- Job: hold an Arduino Uno board in a small robot chair. One design must suit two places, 60 a year in all.
- Datum: corner of the board; u along its 68.6 side, v along its 53.3 side. Holes for 2.2 mm screws at (14, 2.5), (15.2, 50.8), (66, 7.6) and (66, 35.6).
- Keep 3 mm free under the board for soldered pins.
- Place one: a flat wooden floor 12 thick. Castor screws come up to within 4 mm of its top at (41, 21), (41, 45), (71, 21) and (71, 45).
- Place two: the face of a wooden post that covers only v 33.3 to 53.3. The rest of the tray hangs free.
- In either place two countersunk wood screws 3 × 12, with heads 6 across, hold the tray.
- Pushing in a plug presses with 10 N, as far out as v 2.5.
- Room temperature, electrically insulating.

Two places with one part means one plate with a choice of screw holes. There are three, each countersunk so that no head touches the board: (20, 20), (56, 43.3) and (40, 43.3). On the post the last two are used, both on its centre line. On the floor (40, 43.3) would sit over a castor screw, so the first two are used there.

The plate is 2.5 mm thick and 0.5 mm larger than the board all round. On the post, a plug pressed in at the far edge bends it over 31 mm: 10 × 31 / (69.6 × 2.5² / 6) = 4.3 MPa, well within PETG.

Four bosses rise to 6 mm, which leaves 3.5 mm for the soldered pins. Their 1.8 mm holes let the 2.2 mm screws cut their own thread. PETG insulates, and the tray prints flat with its bosses up, without support.

The model, in OpenSCAD:

```openscad
// Controller tray.

$fn = 96;

SINK_3 = 6.2;
POST = 20;
POST_Y = POST / 2;
PLATE_HOLE = 3.4;
UNO_LENGTH = 68.6;
UNO_WIDTH = 53.3;
UNO_HOLES = [[14, 2.5], [15.2, 50.8], [66, 7.6], [66, 35.6]];
TRAY_THICK = 2.5;
TRAY_HEIGHT = 6;
TRAY_HOLES = [[20, 20], for (u = [56, 40]) [u, UNO_WIDTH - POST_Y]];
eps = 0.01;

module rounded_rectangle(length, width, r) {
    offset(r = r)
        square([length - 2 * r, width - 2 * r], center = true);
}

// Countersunk through hole, its face at z = 0
module countersink_hole(r, sink_r, depth) {
    sink = sink_r - r;  // 90 degree head
    translate([0, 0, -depth - eps])
        cylinder(r = r, h = depth + 2 * eps);
    translate([0, 0, -sink])
        cylinder(r1 = r, r2 = sink_r + eps, h = sink + eps);
}

difference() {
    union() {
        translate([UNO_LENGTH / 2, UNO_WIDTH / 2, 0])
            linear_extrude(TRAY_THICK)
                rounded_rectangle(UNO_LENGTH + 1, UNO_WIDTH + 1, 3);
        for (p = UNO_HOLES)
            translate(p)
                cylinder(r = 2.8, h = TRAY_HEIGHT);
    }
    for (p = UNO_HOLES)
        translate([p.x, p.y, -eps])
            cylinder(r = 0.9, h = TRAY_HEIGHT + 2 * eps);
    for (p = TRAY_HOLES)
        translate([p.x, p.y, TRAY_THICK])
            countersink_hole(PLATE_HOLE / 2, SINK_3 / 2, TRAY_THICK);
}
```
